Outer body of a six-rotor cargo drone, housing batteries and electronics in rain, −10 to +40 °C. Datum: outside of the flat belly on the vertical axis; x right, y forward.
- Six arm sockets, every 60° from +x: collars 62 mm across, 16 mm long, mouths at radius 318, height 73.5, rising 7°. M6 studs above and below, 6 mm in.
- Rim ring for the lid, radius 220, opening 199, on a rim at height 161. Three 11 mm hook heads sweep 11–19°, 131–139° and 256–264° at radius 208.5.
- 4 mm rivets, 13 mm either side of each arm line: 208 out in the rim, 185 in the belly, flush.
- Belly: 10 mm spacers at x ±17, ±50, y ±195; 6.35 mm aerials at (±177, ±124); 12 mm fittings at (0, 128), (34, 156); flush M3 screws at x ±8.5, ±57.5, y ±49.
- Right mast: 5 mm nuts at (249, ±17, 125), 4.5 mm lead hole at (244, 8, 132), square to the skin; left mast half a turn round.
- An inner frame takes most arm bending.
- 150 a year.

The shell has to be closed, weatherproof and cheap at 150 a year, while an inner frame takes most of the bending. Rotational moulding in PA6 gives a hollow body with six stubs in one piece, without a seam to leak.

The wall is 3 mm. The hull is 492 mm across at its widest, 80 mm up, and its rim is flat out to a radius of 220.5 mm, so the 220 mm ring lies on it, all but the tab at its nose. The stubs are 70 mm outside and 64 mm inside. That leaves 1 mm round the 62 mm collars for paste, because the inside of such a moulding is uneven. On top, where the flare starts right at the mouth, the gap widens to 2.4 mm at the collar's inner end, and the paste must fill that too. Flares of 84 mm radius lead the stubs into the hull without a sharp corner.

The opening and all holes are cut after moulding. The rivets' holes are drawn as finished, at 4.1 mm, but drilled in the shell alone they would miss those of the ring and the frame. They are opened at assembly, once both are bonded in, through all layers at once from 2.5 mm pilot holes in ring and belly. Three slots 14 mm wide in the rim give the 11 mm hook heads room to turn. Belly rivets and M3 screws are countersunk to lie flush. The spacers' holes are 10.3 mm, for a glue line.

The part in FreeCAD (millimetres):

```python
"""Body shell."""

import math

import FreeCAD as App
import Part
from FreeCAD import Vector

ARM_ANGLES = (120, 60, 0, 300, 240, 180)  # motors 1 to 6, clockwise from the front left
DIHEDRAL = 7
BOND = 0.15  # glue line
CLEAR = {3: 3.4, 4: 4.5, 5: 5.5}  # clearance holes
SHELL_WALL = 3
HULL_R, HULL_ARC, WAIST_H, RIM_H, HULL_EDGE = 246, 160, 80, 161, 6
JOINT_R, JOINT_H = 318, 73.5  # middle of a stub's end
ROOT_D, STUB_FLARE = 70, 84
OPENING_R = 199
GROMMET_AT = (0, 128)
GROMMET_HOLE = 12
BUTTON_AT = (34, 156)
BUTTON_D = 12
HOOK_R, HOOK_ANGLES, LID_TWIST = 208.5, (11, 131, 256), 8  # no two gaps are alike, so that the lid goes on only where its pin locks
HOOK_HEAD = 11
BULKHEAD_RIVETS = ((185, 208), 26)
FRAME_RIVET_HOLE = 4.1
FRAME_RIVET_HEAD = 7.5
KEEPER_X = -6
KEEPER_D = 6
POST_SINK = 6.72
PACK_PLUG = (40, 20, 34)
PACK_PLUG_AT = (33, 49)
DECK_EAR = 4.5
HOOP_Y = 195
BEAM_SCREWS = (-50, -17, 17, 50)
LIMITER_D = 10
MAST_SEAT_ANGLE = 45
MAST_LEAD = 8
MAST_LUG_TURN = 16
MAST_LUG_SHARE = 0.65
RIVET_NUT = (5, 8.5)
MAST_LEAD_D = 4.5
WHIP_AT = (177, 124)
SMA_HOLE = 6.5
X, Y, Z = Vector(1, 0, 0), Vector(0, 1, 0), Vector(0, 0, 1)


def sin(degrees):
    return math.sin(math.radians(degrees))


def cos(degrees):
    return math.cos(math.radians(degrees))


def pos(x, y, z):
    return App.Placement(Vector(x, y, z), App.Rotation())


def rot(axis, degrees):
    return App.Placement(Vector(0, 0, 0), App.Rotation(axis, degrees))


def corners(length, width):
    return [(x * length / 2, y * width / 2) for x, y in ((1, 1), (-1, 1), (-1, -1), (1, -1))]


def ears(body):
    return [(side * (body[0] / 2 + DECK_EAR), 0) for side in (1, -1)]


def facing(point, way):
    """A place whose z points the given way."""
    return App.Placement(point, App.Rotation(Z, way))


def bore(place, d, depth):
    """What a drill takes out, entering at a place against its z."""
    return Part.makeCylinder(d / 2, depth).transformed((place * rot(X, 180)).toMatrix())


STUBS = [rot(Z, a) * pos(JOINT_R, 0, JOINT_H) * rot(Y, -DIHEDRAL) for a in ARM_ANGLES]
OVER_UNDER = (rot(X, 0), rot(X, 180))
SIDES = (rot(Z, 0), rot(Z, 180))
WHIP_SPOTS = corners(2 * WHIP_AT[0], 2 * WHIP_AT[1])


def flare_centre(side):
    """Radius and height of the middle of the flare's arc, above (1) or below (-1) a stub."""
    along, up = Vector(cos(DIHEDRAL), sin(DIHEDRAL), 0), Vector(-sin(DIHEDRAL), cos(DIHEDRAL), 0)
    start = Vector(JOINT_R, JOINT_H, 0) + up * (side * (ROOT_D / 2 + STUB_FLARE))
    off = start - Vector(HULL_R - HULL_ARC, WAIST_H, 0)
    return start - along * (off.dot(along) - math.sqrt((HULL_ARC + STUB_FLARE) ** 2 - off.dot(up) ** 2))


def mast_seat():
    """The place on the flare above a side stub where the mast's foot stands; its z points out of the shell."""
    centre, out = flare_centre(1), Vector(cos(MAST_SEAT_ANGLE), 0, sin(MAST_SEAT_ANGLE))
    return App.Placement(Vector(centre.x, 0, centre.y) - out * STUB_FLARE, App.Rotation(Y, out.cross(Y), out, "ZXY"))


def flare_seat(turn, share):
    """A place on a side stub's flare, turn degrees round from the top and a share of the way from stub to hull; its z points out of the shell."""
    stub = STUBS[ARM_ANGLES.index(0)]
    along = stub.Rotation.multVec(X)
    start = (stub * rot(X, turn) * pos(0, 0, ROOT_D / 2 + STUB_FLARE)).Base
    centre = start
    for _ in range(4):  # the flare's ball rolls along the stub until it meets the hull
        arc = Vector(centre.x, centre.y, 0).normalize() * (HULL_R - HULL_ARC) + Vector(0, 0, WAIST_H)
        ahead = (start - arc).dot(along)
        centre = start - along * (ahead - math.sqrt((HULL_ARC + STUB_FLARE) ** 2 - (start - arc).Length ** 2 + ahead ** 2))
    out = ((start - stub.Base).normalize() * (1 - share) + (centre - arc).normalize() * share).normalize()
    return facing(centre - out * STUB_FLARE, out)


MAST_SEAT = mast_seat()
MAST_LUGS = [flare_seat(side * MAST_LUG_TURN, MAST_LUG_SHARE) for side in (1, -1)]


def hull(inset=0, past=0):
    """The body as one solid, its skin set in by inset and its stubs run on by past."""
    half = 0.8 * HULL_ARC
    end = HULL_R - HULL_ARC + math.sqrt((HULL_ARC - inset) ** 2 - half ** 2)
    low, high = Vector(end, 0, WAIST_H - half), Vector(end, 0, WAIST_H + half)
    skin = Part.Arc(low, Vector(HULL_R - inset, 0, WAIST_H), high).toShape()
    core = Part.makePolygon([high, Vector(0, 0, high.z), Vector(0, 0, low.z), low])
    profile = Part.Face(Part.Wire([skin] + core.Edges))
    profile.rotate(Vector(0, 0, 0), Z, 30)  # the seam runs between two stubs
    body = profile.revolve(Vector(0, 0, 0), Z, 360)

    stubs = [
        Part.makeCylinder(ROOT_D / 2 - inset, JOINT_R - OPENING_R + past).transformed(
            (stub * pos(past, 0, 0) * rot(Y, -90)).toMatrix()
        )
        for stub in STUBS
    ]
    body = body.fuse(stubs)
    joints = [e for e in body.Edges if isinstance(e.Curve, Part.BSplineCurve)]
    body = body.makeFillet(STUB_FLARE + inset, joints)

    size = 3 * JOINT_R
    body = body.common(Part.makeBox(size, size, RIM_H - 2 * inset, Vector(-size / 2, -size / 2, inset)))
    flats = [f for f in body.Faces if isinstance(f.Surface, Part.Plane) and abs(f.Surface.Axis.z) > 0.99]
    return body.makeFillet(HULL_EDGE - inset, [e for f in flats for e in f.Edges])


def hook_slots(width):
    slots = []
    for a in HOOK_ANGLES:
        b = a + LID_TWIST

        def point(r, angle, ahead=0):
            return Vector(r * cos(angle) - ahead * sin(angle), r * sin(angle) + ahead * cos(angle), RIM_H)

        inner, outer = HOOK_R - width / 2, HOOK_R + width / 2
        arcs = [
            Part.Arc(point(outer, a), point(outer, (a + b) / 2), point(outer, b)),
            Part.Arc(point(outer, b), point(HOOK_R, b, width / 2), point(inner, b)),
            Part.Arc(point(inner, b), point(inner, (a + b) / 2), point(inner, a)),
            Part.Arc(point(inner, a), point(HOOK_R, a, -width / 2), point(outer, a)),
        ]
        slots.append(Part.Face(Part.Wire([arc.toShape() for arc in arcs])))
    return slots


def hook_ways():
    """Room in the shell's rim for the hooks' heads."""
    return hook_slots(HOOK_HEAD + 3)


def rivet_spots(level):
    """The bulkheads' rivets, in the belly (0) or the rim (1)."""
    radii, pitch = BULKHEAD_RIVETS
    spots = [App.Rotation(Z, a).multVec(Vector(radii[level], side * pitch / 2, 0)) for a in ARM_ANGLES for side in (1, -1)]
    return [(spot.x, spot.y) for spot in spots]


def shell_holes():
    """Place, diameter and depth of each plain hole that is drilled in the jig."""
    belly = [(x, y * HOOP_Y, LIMITER_D + 2 * BOND) for x in BEAM_SCREWS for y in (1, -1)] + [(*at, SMA_HOLE) for at in WHIP_SPOTS] + [(*GROMMET_AT, GROMMET_HOLE), (*BUTTON_AT, BUTTON_D + 0.2)]
    holes = [(facing(Vector(x, y, 0), Vector(0, 0, -1)), d, SHELL_WALL + 1) for x, y, d in belly]
    holes += [(stub * flip * pos(KEEPER_X, 0, ROOT_D / 2), KEEPER_D + 0.5, SHELL_WALL + 1) for stub in STUBS for flip in OVER_UNDER]
    return holes + [(side * place, d, SHELL_WALL + 2) for side in SIDES for place, d in ((MAST_SEAT * pos(MAST_LEAD, 0, 0), MAST_LEAD_D), *[(lug, RIVET_NUT[0]) for lug in MAST_LUGS])]


PANEL_POSTS = [(x + ear, y) for x, y in corners(2 * PACK_PLUG_AT[0], 2 * PACK_PLUG_AT[1]) for ear, _ in ears(PACK_PLUG)]


shell = hull().cut(hull(SHELL_WALL, 1))

depth = SHELL_WALL + 1
opening = [Part.makeCylinder(OPENING_R, depth, Vector(0, 0, RIM_H - depth))]
opening += [slot.extrude(Vector(0, 0, -depth)) for slot in hook_ways()]
shell = shell.cut(opening)

shell = shell.cut([bore(place * pos(0, 0, 1), d, deep + 1) for place, d, deep in shell_holes()])
shell = shell.cut([Part.makeCylinder(FRAME_RIVET_HOLE / 2, depth, Vector(x, y, RIM_H - depth)) for x, y in rivet_spots(1)])

sinks = []
for spots, d, head in ((rivet_spots(0), FRAME_RIVET_HOLE, FRAME_RIVET_HEAD), (PANEL_POSTS, CLEAR[3], POST_SINK)):  # these rivets and screws lie flush, and are white
    for x, y in spots:
        hole = Part.makeCylinder(d / 2, depth, Vector(x, y, 0))
        sinks.append(hole.fuse(Part.makeCone(head / 2, 0, head / 2, Vector(x, y, 0))))
shell = shell.cut(sinks)

result = shell
Part.show(result)
```
